- Drives a robot's wrist-bend joint from a 50 W servo motor; one per robot, 1,500 robots a year.
- Datum: the motor's mounting face, shaft pointing to plus.
- Shaft: 8 mm, ends at 25, with a flat 0.5 deep from 12 to the end.
- Belt: HTD 3M, 104 teeth, 6 wide, its middle at 21.25. The driven pulley has 32 teeth, at 116.9 centres, and a flange on the belt's outer side only.
- Speed ratio 1.6.
- Free space along the shaft: 5 to 26.5, between a plate and a cover.
- Peak 0.38 N m, up to 4,400 rpm, both directions. It must come off for belt service.

The ratio fixes the teeth: 32 / 1.6 = 20. The pitch radius is then 9.55 mm, and 0.38 N m pulls the belt with 40 N. Aluminium carries that easily and adds little inertia, so I turn the pulley from 6061 and mill the grooves.

The toothed rim is 7 wide for the 6 mm belt. It has one flange, 1 mm thick, on the motor's side. The driven pulley guards the other edge, so a second flange isn't needed and the belt slips on from the end.

A hub 16 across and 6 long sits on the motor's side, where there is room above the plate. An M3 set screw through it bears on the shaft's flat, so the drive doesn't depend on friction alone. The whole pulley lies between 10.75 and 24.75.

The part in build123d (millimetres):

```python
"""Motor pulley; z = 0 lies 16.75 from the motor's mounting face, and z points the same way as its shaft."""

import math
from build123d import *

SERVO_SHAFT = 8
BELT_PITCH = 3
MOTOR_TEETH = 20
PULLEY_WIDE = 7
PULLEY_FLANGE = 1
PULLEY_GROOVE = 2.1
PULLEY_DEEP = 1.25
PITCH_LINE = 0.38
PULLEY_HUB = (16, 6)


def facing(way, x=0, y=0, z=0):
    """A plane through a point that looks along an axis; on upright planes, the plane's y is up."""
    normal, across = {"+x": ((1, 0, 0), (0, 1, 0)), "-x": ((-1, 0, 0), (0, -1, 0)), "+y": ((0, 1, 0), (-1, 0, 0)),
                      "-y": ((0, -1, 0), (1, 0, 0)), "+z": ((0, 0, 1), (1, 0, 0)), "-z": ((0, 0, -1), (-1, 0, 0))}[way]
    return Plane((x, y, z), across, normal)


def boss(plane, radius, high, taper=0, spots=((0, 0),), mode=Mode.ADD):
    """Round bosses, or with Mode.SUBTRACT round pockets, from a plane."""
    tip = radius - abs(high) * math.tan(math.radians(taper))
    turned([(0, 0), (2 * radius, 0), (2 * tip, high), (0, high)], plane, spots, mode)


def turned(profile, plane=Plane.XY, spots=((0, 0),), mode=Mode.ADD):
    """Revolves a profile of (diameter, z) or (diameter, z, chamfer) about the plane's normal, at each spot."""
    points, path = [Vector(p[0] / 2, 0, p[1]) for p in profile], []
    for k, (point, given) in enumerate(zip(points, profile)):
        beside = points[k - 1], points[(k + 1) % len(points)]
        path += [point + (other - point).normalized() * given[2] for other in beside] if len(given) > 2 else [point]
    with BuildPart(mode=Mode.PRIVATE) as body:
        revolve(Face(Wire.make_polygon(path)), Axis.Z)
    add([plane.location * Pos(x, y) * body.part.solid() for x, y in spots], mode=mode)


def drilled(plane, d, deep, spots=((0, 0),)):
    """Plain holes into the face that the plane looks out of."""
    boss(plane, d / 2, -deep, spots=spots, mode=Mode.SUBTRACT)


def pulley_radius(teeth):
    return teeth * BELT_PITCH / (2 * math.pi) - PITCH_LINE


def toothed_rim(teeth):
    """For an HTD 3M belt; the flange lies on z = 0."""
    r, top = pulley_radius(teeth), PULLEY_FLANGE + PULLEY_WIDE
    turned([(SERVO_SHAFT, 0), (2 * r + 4, 0), (2 * r + 4, PULLEY_FLANGE), (2 * r, PULLEY_FLANGE), (2 * r, top), (SERVO_SHAFT, top, 0.3)])
    with BuildSketch(Plane.XY.offset(PULLEY_FLANGE), mode=Mode.PRIVATE) as grooves:
        with PolarLocations(r - PULLEY_DEEP + PULLEY_GROOVE / 2 + 1, teeth):
            SlotCenterToCenter(2, PULLEY_GROOVE)
    extrude(grooves.sketch, PULLEY_WIDE, mode=Mode.SUBTRACT)


PULLEY_SCREW = facing("+x", PULLEY_HUB[0] / 2, z=-PULLEY_HUB[1] / 2)

hub, long = PULLEY_HUB
with BuildPart() as pulley:
    toothed_rim(MOTOR_TEETH)
    turned([(SERVO_SHAFT, -long, 0.3), (hub, -long, 0.3), (hub, 0), (SERVO_SHAFT, 0)])
    drilled(PULLEY_SCREW, 3, hub / 2)

result = pulley.part
```
